A cover is needed for the rudder servo, in the right side of the drone's fin. Take the opening's centre as datum, x aft and z up along the rudder's hinge. The opening is 68 by 52 mm with 6 mm corners. Behind it a frame gives a 3 mm ledge, 1.15 mm below the fin's curved surface.

The frame takes 2.2 mm tapping screws, heads 4.2 mm across and 1.8 high, at (−28, 20), (−28, −20) and (28, 4.5). Each hole is in a pocket 7.8 mm across, its floor about 4.7 mm below the surface.

The servo's shaft is at x 3, z −16. Its arm and a rod end 5 mm thick over its pin stand out through the cover, swing about 9 mm ahead of the shaft, and the rod runs aft to the rudder. The cover must come off with the rod connected. It sits in the propeller's draught. 60 a year.

The outside must continue a curved fin and the inside needs screw bosses, so I sinter it from PA12. At 60 a year a mould would not be worth making.

The cover is 0.3 mm smaller than the opening all round. Its wall is 1.15 mm, the depth of the ledge, so it lies flush. At the screws that is too thin to sink a head, so bosses 7.2 mm across reach into the frame's pockets. The heads sit 3.2 mm down in 4.8 mm counterbores, with 1.5 mm of nylon under them and 2.4 mm clearance holes.

The slot for arm and rod is 7 mm wide, leaving 1 mm each side of the rod end. It starts 11 mm ahead of the shaft, past the arm's swing, and runs out through the rear edge. The cover therefore lifts away past the connected rod.

The wall alone would be too limp for the draught in the strip below the slot: it is 42 mm long, 6.2 mm wide and 1.15 mm thick, and no screw holds its rear end. At 30 m/s a suction of 550 Pa pulls on it with 0.14 N, which would lift a plain strip's tip about 1 mm, so it could flutter. The strip therefore has a rib on its inside, 3 mm wide and 3 mm deep, along the slot's lower edge from x −22 to 28. That makes it some 30 times as stiff, and the same pull bends it by about 0.03 mm. Ahead of the slot the rib widens to 6.5 mm, to spread the strip's pull into the wall. It stays 0.5 mm clear of the frame's ledge.

CAD program (build123d, mm):

```python
"""Tail hatch."""

import functools
from build123d import *

SHELL = 1.05
BOND = 0.1
CLEAR = 2.4
SIDE = Plane.XZ.location


def oval(x, low, high, half):
    """An upright station of the pod or boom."""
    mid, r = (low + high) / 2, (high - low) / 2
    return [(x, 0.3 * half, low), (x, 0.84 * half, mid - 0.82 * r), (x, 1.08 * half, mid), (x, 0.8 * half, mid + 0.78 * r), (x, 0.27 * half, high)]


def vane(tail, lead, half):
    """A station of the fin, from its trailing to its leading edge."""
    widths = ((0, 2.6), (0.2, 0.55 * half), (0.55, 1.12 * half), (0.9, 0.9 * half), (1, 0.34 * half))
    return [(tail[0] + (lead[0] - tail[0]) * f, w, tail[1] + (lead[1] - tail[1]) * f) for f, w in widths]


POD = [oval(0, 62, 68, 3), oval(1, 57, 74, 8), oval(22, 46, 95, 20), oval(80, 27, 121, 36), oval(160, 10, 151, 49),
       oval(260, 1, 177, 58), oval(360, 1, 193, 60), oval(460, 1, 203, 58), oval(540, 1, 209, 52)]
HUMP = [[(590, 13, 1), (592, 38, 16), (594, 47, 105), (620, 34, 197), (628, 11, 214)],
        [(620, 12, 1), (621, 35, 14), (611, 44, 117), (666, 27, 204), (694, 9, 217)],
        [(642, 11, 1), (642, 33, 13), (620, 40, 121), (699, 24, 213), (754, 8, 211)],
        [(662, 11, 1), (660, 31, 12), (633, 33, 114), (705, 26, 218), (774, 7, 195)],
        [(682, 10, 1), (679, 30, 11), (641, 31, 104), (681, 28, 198), (749, 23, 180)],
        [(702, 10, 1), (699, 29, 11), (660, 29, 88), (683, 17, 156), (701, 6, 167)],
        [(724, 9, 1), (721, 27, 10), (676, 28, 61), (662, 26, 103), (684, 11, 122)],
        [(750, 8, 1), (748, 24, 10), (731, 28, 43), (707, 24, 70), (700, 8, 71)]]
BOOM = [[(790, 7, 2), (790, 20, 7), (790, 26, 35), (790, 22, 64), (790, 8, 68)],
        [(865, 6, 6), (865, 18, 11), (865, 23, 38), (865, 20, 64), (865, 7, 69)], oval(950, 10, 70, 18)]
FIN = [[(1040, 5, 13), (1038, 14, 20), (1030, 18, 42), (1022, 12, 64), (1020, 4, 72)],
       [(1130, 4, 17), (1125, 11, 24), (1105, 16, 55), (1078, 10, 92), (1070, 3, 100)],
       [(1210, 3, 12), (1198, 8, 26), (1155, 15, 75), (1111, 10, 122), (1102, 3, 133)],
       [(1249, 3, 10), (1230, 7, 32), (1178, 14, 92), (1129, 10, 146), (1120, 4, 156)],
       vane((1253, 45), (1135, 178), 12), vane((1258, 110), (1154, 204), 11), vane((1263, 175), (1170, 230), 10),
       vane((1267, 232), (1183, 252), 9), vane((1269, 264), (1191, 264), 9)]
LINES = POD + HUMP + BOOM + FIN
RUDDER_LEAN = 9.5
RUDDER = Pos(1196, 0, 45) * Rot(Y=RUDDER_LEAN)  # foot of the hinge line
RUDDER_HORN, ROD_SLOT_AHEAD, ROD_SLOT_WIDTH = (16, 6), 11, 7  # horn's reach and height; the slot in the tail hatch for arm and rod
RUDDER_SERVO = RUDDER * Pos(-52, 5.3, RUDDER_HORN[1]) * Rot(X=-90)
TAIL_HATCH, TAIL_OPENING = RUDDER * Pos(-55, 0, 22), (68, 52, 6)  # over the rudder's servo, in the fin's right side
TAIL_HATCH_SCREWS = ((-28, 20), (-28, -20), (28, 4.5))


def block(x0, x1, y0, y1, z0, z1):
    return Solid.make_box(x1 - x0, y1 - y0, z1 - z0, Plane((x0, y0, z0)))


def peg(d, start, way, length):
    return Solid.make_cylinder(d / 2, length, Plane(start, z_dir=way))


def spot(place, *point):
    return (place * Pos(*point)).position if point else place.position


def steps(first, last, count):
    return [first + (last - first) * k / count for k in range(count + 1)]


def fair(points, t):
    """The point at t (0 to 1) on the smooth cubic curve that the guide points steer."""
    spans = len(points) - 3
    knots = [0] * 3 + steps(0, 1, spans) + [1] * 3
    span = min(int(t * spans), spans - 1)
    p = list(points[span:span + 4])
    for r in (1, 2, 3):
        for j in range(3, r - 1, -1):
            share = (t - knots[span + j]) / (knots[span + j + 4 - r] - knots[span + j])
            p[j] = tuple(a + (b - a) * share for a, b in zip(p[j - 1], p[j]))
    return p[3]


@functools.cache
def hull_point(u, v):
    """On the right side: u from the nose to the fin's top, v from the keel to the crown."""
    row = [fair(line, u) for line in zip(*LINES)]
    return Vector(fair([(row[0][0], 0, row[0][2]), *row, (row[-1][0], 0, row[-1][2])], v))


def hull_section(u, depth):
    """Half a station, that far under the outer surface."""
    points, step = [], 1e-4
    for v in steps(0, 1, 16):
        p = hull_point(u, v)
        along = hull_point(min(u + step, 1), v) - hull_point(max(u - step, 0), v)
        around = hull_point(u, v + step) - hull_point(u, v - step) if 0 < v < 1 else Vector(0, 1 - 2 * v, 0)
        q = p + along.cross(around).normalized() * depth
        points.append(Vector(depth, q.Y, q.Z) if u == 0 else Vector(q.X, q.Y, p.Z) if u == 1 else q)
    square = Vector(0, (points[1] - points[0]).length, 0), Vector(0, -(points[-1] - points[-2]).length, 0)
    return Wire([Edge.make_spline(points, square, parameters=list(range(17)), scale=False)])


@functools.cache
def hull_skin(depth):
    return Shell.make_loft([hull_section(u, depth) for u in steps(0, 1, 65)]).face()


@functools.cache
def half_hull(depth=0):
    skin = hull_skin(depth)
    nose, keel, crown, top = skin.edges().sort_by(Axis.X)
    chords = [Edge.make_line(end @ 0, end @ 1) for end in (nose, top)]
    return Solid(Shell([skin, Face(Wire([nose, chords[0]])), Face(Wire([top, chords[1]])), Face(Wire([keel, crown, *chords]))])).fix()


@functools.cache
def hull(depth=0):
    skin = hull_skin(depth)
    ends = skin.edges().sort_by(Axis.X)[::3]
    return Solid(Shell([skin, skin.mirror(Plane.XZ), *(Face(Wire([end, end.mirror(Plane.XZ)])) for end in ends)])).fix()


def room(place=Location()):
    """What the fuselage leaves for bonded pieces, seen from a piece's own place."""
    return place.inverse() * hull(SHELL + BOND)


def to_wall(start, way, depth=SHELL + BOND):
    """Distance from a point inside the fuselage to its right wall."""
    way = Vector(way).normalized()
    return min(d for hit, _ in hull_skin(depth).find_intersection_points(Axis(start, way)) if (d := (hit - Vector(start)).dot(way)) > 0)


def local(place, point):
    return spot(place.inverse(), *point)


def across(outline, y0, y1):
    """A side view's outline, drawn across from y0 to y1."""
    return Solid.extrude(Pos(Y=y0) * SIDE * outline.face(), (0, y1 - y0, 0))


def rounded(length, height, radius, grow=0):
    with BuildSketch() as outline:
        RectangleRounded(length + 2 * grow, height + 2 * grow, radius + grow)
    return outline.sketch


def tail_opening(grow):
    return across(rounded(*TAIL_OPENING, grow), 2, 30)


def tail_hatch_seats():
    """Under the heads of its sunk screws, Z outward."""
    return [Pos(x, round(to_wall(spot(TAIL_HATCH, x, 0, z), (0, 1, 0), 0) - 3.2, 1), z) * Rot(X=-90) for x, z in TAIL_HATCH_SCREWS]


seats, (x, _, z) = tail_hatch_seats(), local(TAIL_HATCH, RUDDER_SERVO.position)
rib = block(-22, 28, 2, 30, z - ROD_SLOT_WIDTH / 2 - 3, z).cut(Pos(Y=-3) * room(TAIL_HATCH))  # stiffens the strip below the slot; the slot trims it to 3 wide
hollow = room(TAIL_HATCH).cut(rib, *(seat * peg(7.2, (0, 0, -1.5), (0, 0, 1), 12) for seat in seats))
with BuildSketch() as slot:
    with Locations((x - ROD_SLOT_AHEAD + 30, z)):
        SlotOverall(60, ROD_SLOT_WIDTH)
with BuildPart() as hatch:
    add(TAIL_HATCH.inverse() * half_hull() & tail_opening(-0.3))
    add([hollow, across(slot.sketch, 0, 30)], mode=Mode.SUBTRACT)
    for seat in seats:
        add([seat * peg(4.8, (0, 0, 0), (0, 0, 1), 10), seat * peg(CLEAR, (0, 0, -2), (0, 0, 1), 3)], mode=Mode.SUBTRACT)

result = hatch.part
```
